Design the fixed axle on which a mower's track idler turns. All positions are from its middle and the same at both ends. Two 30205 taper bearings carry the wheel; their cones have a 25 mm bore and lie from 36.25 to 51.25. A 0.5 mm shim ring, 25 × 35, goes inside each cone to set the end play.

Against each cone's outer face stands a steel cap with a 25 mm socket, 20 deep, that slips over the axle. The fork holds the caps at 80. An M12 countersunk screw, 35 long with its head flush at 86, draws each cap in.

When the track picks up a stone, each bearing passes 12.8 kN to the axle. The wheel's bore leaves 44 mm of room between the bearings. Mud and water are outside the seals. Yearly need: 300.

Bending decides the material. Each bearing loads the axle at about 43.75 and the fork supports it at 80, so the moment is 12.8 kN × 36.25 mm = 464 N m. The 25 mm journal, with the screw thread inside it, has a modulus of about 1450 mm³: 320 MPa. Normalised C45 yields at about that figure; quenched and tempered 42CrMo4 has roughly twice as much.

It is turned from bar. The middle is 30 mm across and ends in shoulders at 35.75, where the shims and then the cones sit. The journals run on to 70.5, which leaves 0.75 free at the bottom of each socket. The cap therefore presses on the cone and not on the axle's end.

Each end is tapped M12, 26 deep. The screw reaches in to 51, so 19.5 mm of it is in the axle.

The part in build123d (millimetres):

```python
"""Idler axle."""

import math
from build123d import *

X, Y, Z = Vector(1, 0, 0), Vector(0, 1, 0), Vector(0, 0, 1)
PITCH = {4: 0.7, 5: 0.8, 6: 1, 8: 1.25, 10: 1.5, 12: 1.75, 16: 2, 24: 3}  # ISO 261, coarse
IDLER_HUB = 124
WHEEL_BEARING = (25, 52, 15)
AXLE_D = 30
IDLER_BEARING = (25, 52, 16.25)
CONE_W = 15
IDLER_DEPTH = 27
BEARING_SHIM = (25, 35, 0.5)
CAP_SOCKET = 20


def at(x, y, z, way=Z, turn=0):
    """A place whose z axis points along way."""
    way = Vector(way).normalized()
    return Plane((x, y, z), Y if abs(way.X) > 0.99 else X - way * way.X, way).location * Rot(0, 0, turn)


def polygon(points, radii):
    """A flat face through the points, each corner rounded by its radius."""
    corners = []
    for k, (p, r) in enumerate(zip(points, radii)):
        u, v = (points[k - 1] - p).normalized(), (points[(k + 1) % len(points)] - p).normalized()
        half = math.radians(u.get_angle(v)) / 2
        corners.append((p + u * r / math.tan(half), p + (u + v).normalized() * (r / math.sin(half) - r), p + v * r / math.tan(half)) if r else (p,))
    edges = []
    for corner, following in zip(corners, corners[1:] + corners[:1]):
        edges += [Edge.make_three_point_arc(*corner)] if len(corner) > 1 else []
        edges.append(Edge.make_line(corner[-1], following[0]))
    return Face(Wire(edges))


def profile(corners):
    """A face from corners (x, y) or (x, y, radius)."""
    face = polygon([Vector(c[0], c[1]) for c in corners], [c[2] if len(c) > 2 else 0 for c in corners])
    return face if face.normal_at().Z > 0 else -face


def outline(*corners, mode=Mode.ADD):
    add(profile(corners), mode=mode)


def tapped(d, depth, *places):
    """Blind threads, with the core hole three pitches deeper."""
    core, floor = (d - PITCH[d]) / 2, -depth - 3 * PITCH[d]
    face = Plane.XZ * profile([(0, 0), (d / 2, 0), (d / 2, -depth), (core, -depth), (core, floor), (0, floor - 0.6 * core)])
    add([Solid.revolve(face, 360, Axis.Z).moved(p) for p in places], mode=Mode.SUBTRACT)


IDLER_SEAT = IDLER_HUB / 2 - IDLER_DEPTH
CAP_Y = IDLER_SEAT + IDLER_BEARING[2]
CONE_FRONT = IDLER_BEARING[2] - CONE_W
shoulder = IDLER_SEAT + CONE_FRONT - BEARING_SHIM[2]
end = CAP_Y + CAP_SOCKET - 0.75

journal = WHEEL_BEARING[0] / 2
with BuildPart() as shaft:
    with BuildSketch(Plane.XZ):
        outline((0, 0), (AXLE_D / 2, 0), (AXLE_D / 2, shoulder), (journal, shoulder), (journal, end - 1), (journal - 1, end), (0, end))
        mirror(about=Plane.XZ)
    revolve(axis=Axis.Z)
    tapped(12, 26, at(0, 0, end), at(0, 0, -end, -Z))

result = shaft.part
```
